Floor plate of a bench instrument weighing up to 30 kg. Millimetres; x from the centreline, y back from the cabinet's front.

From below: feet, M4, at (±194, 17 and 486). Posts 12 square, M4, at (±210, 22, 384 and 500). Power supply, M3, at (-176.5 and -59.5, 409.5 and 486.5). Cabinet lugs resting on top, M3, at (0 and ±150, 9.5). The cabinet slides on from the front; its side tabs pass close under the plate and take M3 screws at (±211, 250 and 460). They carry everything when it's lifted.

On top: stage standoffs, M4, at (-200, 90), (-200, 220), (40, 60), (40, 290). Circuit-board standoffs, M3, at (41 and 195, 409 and 499) and (146, 499). Cable anchor, M3, at (-59, 340). Protective earth stud, M4, self-clinching, pressed from below into a plain 4 mm hole at (12, 494). The post screw at (210, 500) carries the earth on to the metalwork above.

Room: x ±220.5, y 4.5 to 506, front corners R11.5. Dry indoor air, dark inside. 400 a year.

The plate has to stay flat when the cabinet lifts it by its edges, and hold many threads. I take 6 mm aluminium 5052-H32. With 300 N spread over the 422 mm between the tabs, it sags about 0.5 mm taken alone. At 3 mm it would sag eight times as much, and an M4 thread would have only four turns.

It is 437 x 501 mm, which leaves 2 mm at each side wall, with 11 mm radii at the front corners. A laser cuts the outline. The holes are then drilled and tapped, because the threads need truer bores than a laser leaves.

The post screws are countersunk from below, 9 mm wide, so that the cabinet's tabs can slide past them. The lug holes are 4.8 mm for M3 screws, to take up scatter in the cabinet. The plate is anodised black, since it is the floor of a dark space. Anodising insulates, so the countersink at (210, 500) and a 10 mm circle on top round the earth stud must be masked and left bare, or the metalwork above can lose its earth.

CAD program (OpenSCAD, mm):

```openscad
// Base.

$fn = 96;

eps = 0.01;
CLEAR_3 = 3.4;
CLEAR_4 = 4.5;
CORNER_R = 16;
FEET = [for (x = [-194, 194], y = [17, 486]) [x, y]];
LUGS = [for (x = [-150, 0, 150]) [x, 9.5]];
LUG_HOLE = 4.8;
TABS = [for (x = [-211, 211], y = [250, 460]) [x, y]];
PLATE_T = 6;
CHASSIS_X = 218.5;
CHASSIS_Y0 = 5;
CHASSIS_Y1 = 506;
POST_X = 210;
POST_Y = [22, 384, 500];
POSTS = [for (y = POST_Y, x = [-POST_X, POST_X]) [x, y]];
SUPPLY_AT = [-118, 448];
CONTROL_AT = [118, 454];
BASE_EARTH_AT = [12, 494];
CONTROL_SIZE = [164, 100];
USB_X = 50;
X_TRAVEL = 112;
Y_MOTOR = [-162.5, 349];
STAGE_POSTS = [[-200, 90], [-200, 220], [40, 60], [40, 290]];
ANCHOR_X = -115;
ANCHOR_HOLE = [0, -9];
SINK_4 = 9;

function grid(dx, dy) = [for (i = [-1, 1], j = [-1, 1]) [i * dx / 2, j * dy / 2]];

ANCHOR = [ANCHOR_X + X_TRAVEL / 2, Y_MOTOR[1]];
SUPPLY_HOLES = grid(117, 77);
CONTROL_HOLES = concat(
    grid(CONTROL_SIZE[0] - 10, CONTROL_SIZE[1] - 10),
    [[USB_X - 22, CONTROL_SIZE[1] / 2 - 5]]
);

// Holes through the plate at each point, countersunk to sink from below.
module bore(d, points, sink = 0) {
    for (p = points)
        translate([p[0], p[1], -PLATE_T]) {
            translate([0, 0, -eps])
                cylinder(d = d, h = PLATE_T + 2 * eps);
            if (sink > 0)
                translate([0, 0, -eps])
                    cylinder(r1 = sink / 2 + eps, r2 = d / 2, h = (sink - d) / 2 + eps);
        }
}

module chassis_plate() {
    r = CORNER_R - CHASSIS_Y0;
    translate([0, 0, -PLATE_T])
        linear_extrude(PLATE_T)
            hull() {
                for (x = [-1, 1])
                    translate([x * (CHASSIS_X - r), CORNER_R])
                        circle(r);
                translate([-CHASSIS_X, CORNER_R])
                    square([2 * CHASSIS_X, CHASSIS_Y1 - CORNER_R]);
            }
}

difference() {
    chassis_plate();
    bore(4, concat(FEET, STAGE_POSTS, [BASE_EARTH_AT]));
    bore(3, concat([for (p = CONTROL_HOLES) CONTROL_AT + p], TABS, [ANCHOR + ANCHOR_HOLE]));
    bore(CLEAR_3, [for (p = SUPPLY_HOLES) SUPPLY_AT + p]);
    bore(LUG_HOLE, LUGS);
    bore(CLEAR_4, POSTS, sink = SINK_4);  // flush, for the housing's tabs to slide past
}
```
